This panel forms the lower left side of a robotic mower, beside the cutting disc. It keeps feet out and is the first thing to touch a post in a tight turn.

Coordinates in mm from the ground below the drive axle's centre: x forward, y left, z up.
- It joins the panel above at z = 130, the one behind at x = 214 and the one ahead at x = 412.
- Neighbours' outer skin: at x = 214, y = 277 at the top, 279 at z = 98 and 285 at the hem; at x = 412, y = 226 at the top and 248 at the hem. Their hems are at z = 44.
- Dowels, 4 mm: (214, 277, 84), (412, 241, 85), (238, 267, 130), (382, 232, 130).
- Body width is limited to 325 each side.

Worst knock: 240 N, about 60 below the upper joint. Outdoors, painted. 40 a year.

The skirt has to shed knocks, so I give it a full, rounded bulge. It swells to about y = 291 near x = 275, the mower's widest point and well inside the 325 mm limit, then runs in toward the nose. The hem stays level at z = 44.

It is a 3 mm ASA skin, printed upside down on its flat upper joint. ASA suits sun and paint.

Flanges 4 mm thick line the three joints and stand in at least 9 mm along the top. They hold the blind dowel holes and widen the bond. The hem is a plain edge.

The knock is the weak point. Taken as a flat strip held only at the top, the skin would see 240 × 60 / 297 = 48 MPa, about ASA's strength, and across the layers. The panel relies on its curvature and its two joined ends, so a strike test must confirm it.

CAD program (FreeCAD, mm):

```python
"""Left skirt."""

import FreeCAD as App
import Part
from FreeCAD import Vector

DOWEL_D = 4
WALL, FLANGE_T, FLANGE_SHIFT = 3, 4, (-5, -9, -10)  # the flanges stand in from the wall by this much
HEM_Z = 44
HULL = [
    (-120, 171, (116, 171), (140, 190), (236, 200), (262, 186), (270, 160), (272, 120), (273, 100), (274, 82), (275, 72), (275, 60), 276),
    (-95, 180, (117, 181), (140, 203), (240, 216), (264, 200), (271, 162), (273, 120), (274, 100), (275, 82), (276, 72), (276, 60), 276),
    (-40, 200, (116, 201), (138, 217), (254, 250), (270, 228), (274, 166), (275, 122), (276, 100), (276, 82), (277, 72), (277, 60), 277),
    (20, 220, (112, 221), (134, 229), (268, 262), (276, 240), (277, 170), (277, 124), (278, 102), (278, 82), (278, 72), (278, 60), 278),
    (60, 230, (108, 230), (132, 233), (272, 259), (278, 240), (279, 173), (279, 126), (279, 106), (279, 82), (279, 72), (279, 60), 279),
    (100, 238, (104, 238), (130, 239), (268, 251), (276, 232), (279, 177), (279, 131), (279, 112), (279, 82), (279, 72), (279, 60), 279),
    (150, 247, (104, 247), (130, 247), (252, 247), (261, 240), (278, 190), (279, 146), (280, 123), (280, 82), (280, 73), (280, 60), 280),
    (200, 256, (104, 256), (130, 255), (219, 250), (229, 245), (265, 215), (272, 165), (278, 133), (280, 92), (282, 86), (284, 66), 283),
    (250, 260, (104, 260), (130, 260), (191, 256), (201, 253), (246, 227), (257, 177), (268, 155), (275, 121), (287, 103), (293, 76), 290),
    (300, 260, (103, 259), (128, 260), (170, 260), (181, 259), (226, 236), (240, 179), (251, 168), (262, 144), (283, 120), (296, 90), 288),
    (350, 255, (102, 254), (124, 258), (152, 260), (163, 259), (206, 239), (221, 176), (231, 169), (244, 147), (266, 127), (283, 104), 277),
    (400, 245, (100, 245), (117, 253), (133, 255), (143, 255), (184, 233), (200, 169), (211, 162), (223, 141), (243, 123), (261, 102), 255),
    (440, 236, (96, 235), (107, 251), (117, 250), (126, 246), (165, 226), (182, 162), (195, 153), (207, 130), (224, 113), (239, 95), 231),
    (480, 210, (70, 209), (90, 240), (100, 238), (109, 233), (144, 214), (164, 152), (177, 142), (189, 117), (202, 102), (213, 86), 204),
    (520, 164, (30, 164), (76, 221), (84, 220), (91, 216), (123, 199), (143, 140), (157, 129), (168, 104), (178, 91), (186, 76), 180),
    (545, 138, (9, 138), (70, 197), (77, 200), (84, 200), (109, 186), (129, 132), (143, 120), (154, 95), (162, 84), (168, 72), 163),
    (565, 122, (6, 122), (64, 170), (72, 177), (80, 180), (98, 170), (118, 125), (131, 112), (142, 88), (150, 78), (155, 68), 150),
]
SEAM_X, SEAM_Y, SEAM_Z = (214, 412), 98, 130
SEAM_PINS = [(277, 84), (241, 85)]  # (y, z) at each SEAM_X
LEVEL_PINS = [(238, 267), (382, 232)]  # (x, y) at SEAM_Z
SEAM_PIN_L, BLUNT = 6, 0.4


def slab(x, y, z):
    """A block between the limits x, y and z."""
    return Part.makeBox(x[1] - x[0], y[1] - y[0], z[1] - z[0], Vector(x[0], y[0], z[0]))


def dowel_holes(length):
    """The blind holes for a dowel on both sides of a seam at z = 0, with their lead-ins."""
    r, deep = DOWEL_D / 2 + 0.1, length / 2 + 0.2
    half = [(r + 0.5, 0.1), (r, 0.6), (r, deep), (0, deep)]
    section = [Vector(a, 0, -z) for a, z in half[::-1]] + [Vector(a, 0, z) for a, z in half]
    face = Part.Face(Part.makePolygon(section + section[:1]))
    return face.revolve(Vector(0, 0, 0), Vector(0, 0, 1), 360)


def eased(rows, step=20):
    """Rows at even steps of x, on curves that pass through the given rows and never overshoot them."""
    flat = [[v for item in row for v in (item if isinstance(item, tuple) else (item,))] for row in rows]
    rates = [[(v - u) / (b[0] - a[0]) for u, v in zip(a, b)] for a, b in zip(flat, flat[1:])]
    slopes = [rates[0], *([2 * p * q / (p + q) if p * q > 0 else 0 for p, q in zip(a, b)] for a, b in zip(rates, rates[1:])), rates[-1]]
    count, out = round((flat[-1][0] - flat[0][0]) / step), []
    for i in range(count + 1):
        x = flat[0][0] + (flat[-1][0] - flat[0][0]) * i / count
        k = max(j for j in range(len(flat) - 1) if flat[j][0] <= x)
        h = flat[k + 1][0] - flat[k][0]
        t = (x - flat[k][0]) / h
        out.append([(1 + 2 * t) * (1 - t) ** 2 * a + t * (1 - t) ** 2 * h * p + t * t * (3 - 2 * t) * b + t * t * (t - 1) * h * q
                    for a, b, p, q in zip(flat[k], flat[k + 1], slopes[k], slopes[k + 1])])
    return out


def sunk(net, depth):
    """A net of section points moved depth into the body; each point stays in its section."""
    out = []
    for k, row in enumerate(net):
        before, after, moved = net[max(k - 1, 0)], net[min(k + 1, len(net) - 1)], []
        for i, point in enumerate(row):
            normals = [(b - a).cross(after[i] - before[i]).normalize() for a, b in zip(row[max(i - 1, 0):i + 1], row[max(i, 1):i + 2])]
            way = sum(normals, Vector())
            way = Vector(0, way.y if i else 0, way.z).normalize()
            moved.append(point + way * (depth * len(normals) / sum(way.dot(n) for n in normals)))
        out.append(moved)
    return out


def lines(points):
    return [Part.LineSegment(a, b).toShape() for a, b in zip(points, points[1:])]


def hull(wall):
    """The creased body from tail to nose; with a wall, the room inside it."""
    net = [[Vector(r[0], 0, r[1]), *(Vector(r[0], y, z) for y, z in zip(r[2:-1:2], r[3:-1:2])), Vector(r[0], r[-1], HEM_Z)] for r in eased(HULL)]
    sections = []
    for top, *creases, bulge, hem in sunk(net, wall) if wall else net:
        closing = [Vector(top.x, hem.y, HEM_Z - wall), Vector(top.x, -wall, HEM_Z - wall), Vector(top.x, -wall, top.z)]
        side = Part.BezierCurve()
        side.setPoles([creases[-1], bulge, closing[0]])
        sections.append(Part.Wire([*lines(closing + creases), side.toShape()]))
    return Part.makeLoft(sections, True, False, False, 8)


def flanged_room():
    """The room inside the shell, less the flanges along its seams."""
    room = hull(WALL)
    rear, front = (slab((x - FLANGE_T, x + FLANGE_T), (-10, 310), (30, 300)) for x in SEAM_X)
    level = slab((SEAM_X[0] - FLANGE_T, SEAM_X[1] + FLANGE_T), (SEAM_Y, 310), (SEAM_Z - FLANGE_T, SEAM_Z + FLANGE_T))
    flanges = level.multiFuse([rear, front]).removeSplitter()
    flanges = flanges.cut(room.translated(Vector(*FLANGE_SHIFT)))
    return room.cut(flanges)


def blunted(section):
    """Takes the point off the corner that stands out furthest toward -y."""
    tip = min(v.Y for v in section.Vertexes)
    return section.cut(slab((SEAM_X[0] - 10, SEAM_X[1] + 10), (tip - 10, tip + BLUNT), (0, SEAM_Z + 10)))


UP = Vector(0, 0, 1)
AHEAD = Vector(1, 0, 0)
CROSS_DOWELS = [Vector(x, y, z) for x, (y, z) in zip(SEAM_X, SEAM_PINS)]
LEVEL_DOWELS = [Vector(x, y, SEAM_Z) for x, y in LEVEL_PINS]

skirt = slab(SEAM_X, (SEAM_Y, 320), (0, SEAM_Z)).common(hull(0))
skirt = skirt.cut(flanged_room())
for row, way in ((CROSS_DOWELS, AHEAD), (LEVEL_DOWELS, UP)):
    for point in row:
        holes = dowel_holes(SEAM_PIN_L)
        holes.Placement = App.Placement(point, App.Rotation(UP, way))
        skirt = skirt.cut(holes)

result = blunted(skirt).removeSplitter()
Part.show(result)
```
